- Twelve a year are needed of a socket that holds a rope cutter of at most 16 kg upright on the bow of an underwater vehicle, ready for a robot arm to lift out.
- Datum: the centre line of a vertical plate's front face, where it meets the horizontal plate below.
- The vertical plate is 20 mm thick and rises 112 mm. The horizontal one is 15 mm thick, with a 90 mm drain window centred 85 mm ahead. Both are 6061 aluminium.
- The cutter's nose is 100 mm wide and 158 mm fore and aft, centred 90 mm ahead. It stands on the horizontal plate.
- A separate plastic lining goes round the nose and needs at least 4 mm a side. Its funnel adds 18 mm on top.
- The cutter's handle flange starts 115 mm above its foot.
- Two pin heads, 48 mm across and 5 mm high, lie 87.6 mm to each side and 172.7 mm ahead.
- Load: 315 N sideways, about 190 mm up, from the ship's motion.
- Salt water, outdoors.

The plate below carries the cutter's weight, so this part only has to stop it tipping. A length of rectangular aluminium tube does that, sawn square and welded to both plates.

The tube is 120 × 180 mm outside with 6 mm walls. Its 108 × 168 mm bore leaves 4 and 5 mm a side for the lining. Outside, it passes the pin heads with 3.6 mm to spare, so the side welds must stop short of them.

At 90 mm high, with the 18 mm funnel on top, it ends 7 mm below the handle flange. The tipping load puts about 315 × 190 / 90 = 665 N on the rim. Spread over only the middle half of the long side wall, on a 45 mm strip simply supported over 174 mm, that is about 80 MPa, below the 100 or so at which welded 6061 yields.

Both ends stay open, so water and grit leave by the window below. A folded or milled box would do no more and take longer to make.

The part in CadQuery (millimetres):

```python
"""Holster. The origin is the middle of its foot, 90 mm ahead of the datum; Z is up, and Y points back to the vertical plate."""

import cadquery as cq

TUBE_WALL = 6
HOLSTER_L = 180
HOLSTER_W = 120
HOLSTER_H = 90

# it drains by the window in the plate that it stands on
holster = (
    cq.Workplane("XY")
    .rect(HOLSTER_W, HOLSTER_L)
    .rect(HOLSTER_W - 2 * TUBE_WALL, HOLSTER_L - 2 * TUBE_WALL)
    .extrude(HOLSTER_H)
)

result = holster
```
